One kind of pin does two jobs in a toy car's plastic axle housings: it is the pivot of a suspension link, and it closes the channel that a strut's 4 mm ball slides into. Both places are blocks 9.4 mm wide. From the outer face, the hole is 2.05 mm wide down to a shoulder at 8.5 mm, and goes on from there at 1.2 mm. On the front axle, a screw boss stands 1.7 mm from the block's inner face, in line with the hole at each ball's channel.

The link's eye sits in a slot from 2.9 to 6.5 mm deep and must turn freely, with about 3 N across the pin. The ball's channel lies between 2.6 and 6.8 mm. The pin may not work loose or stand out, yet an owner should be able to push it out with a thin punch. Ground is dry and dusty. With eight in a car, 800,000 are needed a year.

Two of a car's eight places take a screw instead, as told below. At the 600,000 pins a year that are left, a header cuts and points such a pin from steel wire faster than turning would, and with no chips. C10C forms easily and is strong enough: 3 N in the middle of the 3.6 mm slot gives 2.7 N mm, or 3.4 MPa in a 2 mm pin.

The pin is 8.5 mm long. It goes in until it meets the shoulder, and its outer end is then flush with the housing. No depth gauge is needed.

Most of it is a plain 2.0 mm shank, which slides through the 2.05 mm hole and gives the eye a smooth surface. Only the last 1.9 mm are knurled, to 2.12 mm over the crests. They bite in the outer cheek alone, so they never pass through the eye or the inner cheek, and a punch has only a short grip to overcome.

At the front axle's two ball channels, though, no punch gets in: it would have to reach 0.9 mm to the pin and then drive it 1.9 mm, and the screw boss leaves a gap of 1.7 mm. So a headless M2 x 8 screw takes the pin's place there, and an owner turns it out from outside with a 0.9 mm hex key. The front lower housing's designer is asked to make these two holes 1.7 mm wide and 8.5 mm deep, and to close them at the inner end, where no punch is needed. The screw forms its own thread in both cheeks, which holds it, and its outer end lies 0.5 mm below the face. That leaves six pins in a car, or 600,000 a year.

The leading end is bevelled by 0.3 mm to find the second cheek. The surface is blackened.

CAD program (FreeCAD, mm):

```python
"""Lower link pin. z = 0 is its leading end, at the hole's shoulder; z = 8.5 is flush with the housing's outer face."""

import FreeCAD as App
import Part
from FreeCAD import Vector

PIN_D = 2.0
LEAD_IN = 0.3  # bevel of the leading end
PIN_KNURL = (2.12, 1.9)
PIN_STOP = 0.9
LINK_TOWER_W = 9.4


def link_pin_profile(length):
    crest, knurl = PIN_KNURL
    return [(0, 0), (PIN_D / 2 - LEAD_IN, 0), (PIN_D / 2, LEAD_IN), (PIN_D / 2, length - knurl - 0.2), (crest / 2, length - knurl), (crest / 2, length - 0.2), (crest / 2 - 0.2, length), (0, length)]


LOWER_PIN = link_pin_profile(LINK_TOWER_W - PIN_STOP)

points = [Vector(x, 0, z) for x, z in LOWER_PIN]
profile = Part.Face(Part.makePolygon(points + points[:1]))

result = profile.revolve(Vector(0, 0, 0), Vector(0, 0, 1), 360)
Part.show(result)
```
